A 2 mm braided rope turns a pulley in a wearable arm support. The rope ends in a spliced eye, and this small part anchors that eye in the pulley.

- The pulley has a blind round seat, 8.2 mm across and 7 mm deep, parallel to its axis. The rope arrives square to the seat, with its centre 3.5 mm from the open end. It lies in one of two slots, one for each hand, that run from the pulley's groove into the seat; they are 3 mm wide, open at the pulley's face and 4.7 mm deep.
- A fixed wall 1 mm from the pulley's face covers the seat in use.
- Pull 400 N, peak 480 N, varying with every arm movement.
- The eye must not climb along the part or be cut by it.
- It is fitted by hand with the rope already round it, and should not have a wrong way round.
- Dry, indoors. 200 a year.

An eye needs a waist to sit in and two shoulders to keep it there. The nipple is 8 mm in diameter and 7 mm long, flush with the pulley's face, so the wall opposite keeps it in. A groove 2.4 mm wide with a round bottom lies at mid-length, level with the rope, and leaves a 4 mm waist. As both ends are alike, it can go in either way.

The shoulders, 2.3 mm each, bear on the seat with 240 N apiece. The inner one has its full width: 240 / (8 x 2.3) = 13 MPa. The two slots leave the outer one about 4 mm of wall to bear on: 240 / (4 x 2.3) = 26 MPa, still little for brass. The waist bends between them with about 0.42 N m, which over 6.3 mm³ is 67 MPa. Brass carries that with room to spare, and it cuts to a smooth groove that is kind to the braid.

Turning suits it: one form tool for the groove, then parting off from bright 8 mm bar, and a tumble to take off the burrs.

The model, in build123d:

```python
"""Rope nipple."""

from build123d import *

GROOVE_W = 2.4
NIPPLE = (8, 7, 4)


def panel(x, y, r=0, mode=Mode.ADD):
    """A rectangle between two values on each axis, with corners of radius r."""
    with Locations((sum(x) / 2, sum(y) / 2)):
        size = abs(x[1] - x[0]), abs(y[1] - y[0])
        RectangleRounded(*size, r, mode=mode) if r else Rectangle(*size, mode=mode)


d, length, waist = NIPPLE
with BuildPart() as nipple:
    with BuildSketch(Plane.XZ):
        panel((0, d / 2), (0, length))
        with Locations((d / 2, length / 2)):
            SlotOverall(d - waist, GROOVE_W, mode=Mode.SUBTRACT)
    revolve(axis=Axis.Z)

result = nipple.part
```
